Wires and two 4 mm air hoses leave a thin metal sleeve in a robot's elbow and bend away sharply. They twist and slide there with every move of the forearm. Give the sleeve's end a mouth that doesn't cut them.

The sleeve is 17.4 mm outside and 16 mm inside, and its end is knurled 0.15 mm deep. It turns with the forearm. Round it spins a pulley whose screw heads reach inward to a radius of 10 mm; the sleeve stands 5.9 mm past those heads, and the mouth must not touch them. The bundle can pull sideways with 100 N. Expect grease and a warm housing, about 60 °C. The piece goes on after the sleeve, by hand tool, from the open end. 1,500 a year.

Wires that slide for years want a smooth, slippery edge, so the ring is acetal, turned from rod. It needs no grease of its own.

It is pressed 4.5 mm onto the sleeve, with a bore of 17.3 mm, 0.1 mm under the sleeve. That leaves 1.4 mm to the spinning screw heads. Acetal loosens as it warms, and then the knurl, which has bitten into the bore, keeps the ring from walking off.

Past the sleeve's end the bore narrows to 15.8 mm. This step stops the ring on the sleeve, and stands 0.1 mm inside the sleeve's own bore, so the metal edge is hidden from the wires. The mouth opens to 20.8 mm with a 2.5 mm radius that runs smoothly from the bore into the end face. A 2.5 mm chamfer opens as far, but meets the bore and the end face in two corners with no radius, and the side pull drags the wires over them until they wear through. The ring is 24 mm across and 10 mm long, which leaves over 3 mm of wall round the sleeve to take the side pull.

The model, in build123d:

```python
"""J4 mouth ring."""

import math
from collections import namedtuple
from functools import cache
from build123d import *

WAYS = {"+x": (1, 0, 0), "-x": (-1, 0, 0), "+y": (0, 1, 0), "-y": (0, -1, 0), "+z": (0, 0, 1), "-z": (0, 0, -1)}
LEAD = 0.4
PITCH = {3: 0.5, 4: 0.7, 5: 0.8, 6: 1, 12: 1}


def oblong(u0, u1, v0, v1, r):
    """The corner circles of a rounded rectangle."""
    return [(u0 + r, v0 + r, r), (u1 - r, v0 + r, r), (u1 - r, v1 - r, r), (u0 + r, v1 - r, r)]


LINER_PRESS = 0.1
J4_SLEEVE = (17.4, 16, 28, 69)
SLEEVE_MOUTH = (24, 4.5, 10)
SLEEVE_EDGE = 0.15
MOUTH_RADIUS = 2.5  # from the bore into the end face; the wires slide over it


def level(axis, height):
    """The plane across an axis. Its two coordinates are (y, z), (x, z) or (x, y)."""
    return {"x": Plane.YZ.offset(height), "y": Plane.XZ.offset(-height), "z": Plane.XY.offset(height)}[axis[-1]]


def frame(way, height, point=(0, 0), x=None):
    """A place on that plane whose z looks along way."""
    return Location(Plane(level(way, height).from_local_coords(point), WAYS.get(x, x) or level(way, 0).x_dir, WAYS[way]))


def tangent(first, second, inset=0):
    """The ends of the straight from one circle (u, v, r) to the next."""
    (a, ra), (b, rb) = [(Vector(u, v), r - inset) for u, v, r in (first, second)]
    heading = math.atan2((b - a).Y, (b - a).X) + math.asin((ra - rb) / (b - a).length)
    out = Vector(math.sin(heading), -math.cos(heading))
    return a + out * ra, b + out * rb


def outline(circles, inset=0):
    """A closed run of arcs and tangents, anticlockwise round circles (u, v, r)."""
    runs = [tangent(a, b, inset) for a, b in zip(circles, circles[1:] + circles[:1])]
    edges = []
    for (p, q), (following, _) in zip(runs, runs[1:] + runs[:1]):
        edges += [Edge.make_line(p, q), Edge.make_tangent_arc(q, q - p, following)]
    return Wire(edges)


def prism(axis, h0, h1, circles, inset=0):
    return Solid.extrude(level(axis, h0) * Face(outline(circles, inset)), Vector(WAYS["+" + axis]) * (h1 - h0))


DRILL_POINT = math.tan(math.radians(20)) / 2  # length of a 140 degree point, in diameters
TAP_RUNOUT, REAM_RUNOUT, REAM_STOCK = 2, 1, 0.2  # pitches under a thread; mm under a reamer; mm left for it


@cache
def hole_shape(kind, d, depth):
    r = d / 2
    if kind in ("tap", "ream"):
        core, past = (d - PITCH[d], TAP_RUNOUT * PITCH[d]) if kind == "tap" else (d - REAM_STOCK, REAM_RUNOUT)
        side = [(r, 0), (r, -depth), (core / 2, -depth), (core / 2, -depth - past), (0, -depth - past - core * DRILL_POINT)]
    elif kind == "seat":
        side = [(r + LEAD, 0), (r, -LEAD), (r, -depth), (0, -depth)]
    elif kind == "lead":
        side = [(r + LEAD, 0), (r + LEAD - depth, -depth), (0, -depth)]
    else:
        side = [(r, 0), (r, -depth), (0, -depth - d * DRILL_POINT * (kind == "drill"))]
    return revolved([(0, 0), *side])


def revolved(profile):
    """A body turned about z from (radius, z) corners."""
    return Solid.revolve(Face(Wire.make_polygon([(r, 0, z) for r, z in profile])), 360, Axis.Z)


def removed(cut):
    """The metal that one feature takes away."""
    axis, depth = cut.way[1], abs(cut.top - cut.bottom)
    if cut.kind == "face":
        (u0, v0), (u1, v1) = cut.points
        return [prism(axis, cut.top, cut.bottom, oblong(u0, u1, v0, v1, 0.5))]
    if cut.kind in ("slot", "guide"):
        return [prism(axis, cut.top, cut.bottom, [(*a, cut.d / 2), (*b, cut.d / 2)]) for a, b in zip(cut.points[::2], cut.points[1::2])]
    if cut.kind == "groove":
        with BuildSketch(level(axis, cut.top)) as path:
            SlotArc(Edge.make_three_point_arc(*cut.points), cut.d)
        return [Solid.extrude(path.sketch.face(), Vector(WAYS[cut.way]) * -depth)]
    if cut.kind == "ring":
        mean = math.dist(*cut.points)
        return [frame(cut.way, cut.bottom) * ring(mean - cut.d, mean + cut.d, depth)]
    return [frame(cut.way, cut.top, p) * hole_shape(cut.kind, cut.d, depth) for p in cut.points]


def machined(blank, cuts):
    with BuildPart() as piece:
        add(blank)
        for cut in cuts:
            add(removed(cut), mode=Mode.SUBTRACT, clean=False)
    return piece.part


Turned = namedtuple("Turned", "outside inside cuts nose", defaults=((), (), ()))
MOUTH_RING = Turned([(SLEEVE_MOUTH[0], 0, SLEEVE_MOUTH[2])], [(J4_SLEEVE[0] - LINER_PRESS, 0, SLEEVE_MOUTH[1]), (J4_SLEEVE[1] - 0.2, *SLEEVE_MOUTH[1:], SLEEVE_EDGE, 0)])


def stepped(steps, side, nose=()):
    """The corners of a turned outside (side 1) or bore (side -1), with its edges broken."""
    corners = []
    for k, (d, z0, z1, *wide) in enumerate(steps):
        r, (before, after) = d / 2, wide or [min(LEAD, (z1 - z0) / 4)] * 2
        open_before = k == 0 or side * (d - steps[k - 1][0]) > 0
        open_after = k == len(steps) - 1 or side * (d - steps[k + 1][0]) > 0
        corners += [(r - side * before, z0), (r, z0 + before)] if open_before else [(r, z0)]
        corners += [(r, z1 - after), (r - side * after, z1)] if open_after and after else [(r, z1)]  # with 0 it stays square
    return [*nose, *corners[2:]] if nose else corners


def ring(inner, outer, width):
    with BuildPart() as piece:
        with BuildSketch():
            Circle(outer / 2)
            Circle(inner / 2, mode=Mode.SUBTRACT)
        extrude(amount=width)
    return piece.part


form = MOUTH_RING

outside = stepped(form.outside, 1, form.nose)
inside = stepped(form.inside, -1) or [(0, outside[0][1]), (0, outside[-1][1])]
with BuildPart() as blank:
    with BuildSketch(Plane.XZ) as section:
        Polygon(*outside, *inside[::-1], align=None)
        fillet(section.vertices().sort_by_distance(inside[-1])[0], MOUTH_RADIUS)
    revolve(axis=Axis.Z)

result = machined(blank.part, form.cuts)
```
